The thumb of a posable robotic hand turns on a small post that stands on the palm's flat frame. Design that post. The datum is a point on the thumb's turning axis, 5.2 mm in front of the frame; "across" is positive toward the thumb.

- The axis leans 22° forward from upright. The thumb's 10 mm friction washer lies square to it, 1 mm above the datum.
- An M4 x 0.5 pivot enters 5 mm along the axis, and may go 0.5 mm deeper as parts wear.
- A 2 mm stop pin, parallel to the axis, stands 5.16 mm across to the negative side and 3.61 mm forward. It needs 5 mm of hold.
- From the frame come M2 screws, 3 mm long inside the post, at (up, across) −4.4, −4.5 and −8.3, 1; and 2 mm dowels, also 3 mm, at −0.5, −4.5 and −8.3, −4.5.
- A 30 N push on the thumb's tip puts 2.9 N m on the washer.
- One per hand, 20 hands a year.

A sloping seat and an upright back call for a solid block, so the post is milled from 7075-T6. The holes of both faces are drilled in a jig.

Its side profile has the seat at 22°, the front parallel to the thumb's axis and the back flat on the frame. Across, it reaches 5 mm on the thumb's side, which is the washer's radius. On the other side it reaches 7.2 mm, so about 1 mm of metal stays outside the stop pin.

A push of 2.9 N m over the washer's 5 mm radius pulls the pivot with about 580 N. Spread over 5 mm of M4 thread, that is roughly 20 MPa in the aluminium. The thread is 5.8 mm deep, which leaves the pivot its way in for wear.

The first dowel hole is 2.03 mm and places the post; the second is 2.15 mm and only sets its angle, so small errors in pitch don't jam it. Both are 3.6 mm deep. The stop pin is glued in a 2.03 mm hole.

The part in FreeCAD (millimetres):

```python
"""Thumb post. X points up, Y forward from the frame and Z across toward the thumb. The datum on the thumb's axis, here called the hub, lies at (0, 0, 7.2)."""

import math
import FreeCAD as App
import Part
from FreeCAD import Vector

HEAVY_M, HEAVY_PITCH = 4, 0.5
HUB_WASHER_D = 10
REAM_OVER = 0.03
MOUTH = 0.3
WASHER_T = 0.5
PIN = 2  # hardened dowels ISO 8734 m6
PIN_SLIP = PIN + REAM_OVER
PIN_FREE = PIN + 0.15
EYE_R = 3.2  # metal round a pivot
LUG_T = 3.5
LUG_FRONT = LUG_T - EYE_R
PLATE_T = 3
PLATE_BACK = LUG_FRONT + WASHER_T
PLATE_FRONT = PLATE_BACK + PLATE_T
LOCATING = (PIN_SLIP, PIN_FREE)  # a block's first dowel places it, and the second clocks it
FRAME_M = 2
FRAME_PITCH = 0.4
HUB = (3.5, 61, 9)  # the same point in the whole hand's coordinates: across, up from the floor, and forward
HUB_TILT = 22
YOKE_LUG = 1.5
HUB_STOP_R, HUB_STOP_ANGLE = 6.3, 145  # the stop pin, from the open thumb toward the front
POST_FRONT, POST_LEFT, POST_RIGHT, POST_FOOT, POST_NOSE = 5.6, 7.2, HUB_WASHER_D / 2, 10.5, 6.5
POST_SCREWS, POST_DOWELS = ((-4.4, -4.5), (-8.3, 1)), ((-0.5, -4.5), (-8.3, -4.5))  # up and across from the hub
POST_DRILL = 4.8
POST_DOWEL_H = 3.6
POST_PIN_H = 5
HUB_DRILL = 6.6


def turned(angle, x, y):
    c, s = math.cos(math.radians(angle)), math.sin(math.radians(angle))
    return x * c - y * s, x * s + y * c


def outline(discs):
    """The face inside a line drawn taut, anticlockwise, round discs (x, y, radius)."""
    normals = [math.atan2(b[1] - a[1], b[0] - a[0]) - math.acos((a[2] - b[2]) / math.dist(a[:2], b[:2])) for a, b in zip(discs, discs[1:] + discs[:1])]

    def spot(disc, angle):
        return Vector(disc[0] + disc[2] * math.cos(angle), disc[1] + disc[2] * math.sin(angle), 0)

    edges = []
    for k, disc in enumerate(discs):
        sweep = (normals[k] - normals[k - 1]) % math.tau
        edges.append(Part.Arc(*(spot(disc, normals[k - 1] + sweep * f) for f in (0, 0.5, 1))).toShape())
        edges.append(Part.LineSegment(spot(disc, normals[k]), spot(discs[(k + 1) % len(discs)], normals[k])).toShape())
    return Part.Face(Part.Wire(edges))


def blind(d, start, way, depth, drill=None):
    """A drilled hole with the drill's point."""
    r = (drill or d) / 2
    point = Part.makeCone(r, 0, r * math.tan(math.radians(31)), start + way * depth, way)
    return Part.makeCylinder(d / 2, depth, start, way).fuse(point)


def mouth(d):
    """Diameter of a bore's countersink."""
    return round(d + 2 * MOUTH, 1)


def sunk(d, start, way, depth):
    """A blind bore with a countersunk mouth."""
    return blind(d, start, way, depth).fuse(Part.makeCone(mouth(d) / 2, 0, mouth(d) / 2, start, way))


POST_SEAT, POST_BACK = YOKE_LUG - WASHER_T, PLATE_FRONT - HUB[2]
POST_DOWN = Vector(*turned(HUB_TILT, -1, 0), 0)
POST_DISCS = [(*turned(HUB_TILT, POST_SEAT - 0.3, POST_FRONT - 0.3), 0.3), (*turned(HUB_TILT, 1 - POST_NOSE, POST_FRONT - 1), 1), (1 - POST_FOOT, -0.5, 1),
              (0.3 - POST_FOOT, POST_BACK + 0.3, 0.3), ((POST_SEAT - 0.3 - (POST_BACK + 0.3) * math.sin(math.radians(HUB_TILT))) / math.cos(math.radians(HUB_TILT)), POST_BACK + 0.3, 0.3)]
HUB_PIN = turned(HUB_STOP_ANGLE, HUB_STOP_R, 0)  # across and forward from the hub
POST_PIVOT_AT = Vector(*turned(HUB_TILT, POST_SEAT, 0), POST_LEFT)
POST_PIN_AT = Vector(*turned(HUB_TILT, POST_SEAT, HUB_PIN[1]), POST_LEFT + HUB_PIN[0])
FORWARD = Vector(0, 1, 0)

post = outline(POST_DISCS).extrude(Vector(0, 0, POST_LEFT + POST_RIGHT))
post = post.cut(blind(HEAVY_M, POST_PIVOT_AT, POST_DOWN, HUB_DRILL, HEAVY_M - HEAVY_PITCH))
post = post.cut(sunk(PIN_SLIP, POST_PIN_AT, POST_DOWN, POST_PIN_H))
for (up, across), d in zip(POST_DOWELS, LOCATING):
    post = post.cut(sunk(d, Vector(up, POST_BACK, POST_LEFT + across), FORWARD, POST_DOWEL_H))
for up, across in POST_SCREWS:
    post = post.cut(blind(FRAME_M, Vector(up, POST_BACK, POST_LEFT + across), FORWARD, POST_DRILL, FRAME_M - FRAME_PITCH))

result = post.removeSplitter()
Part.show(result)
```
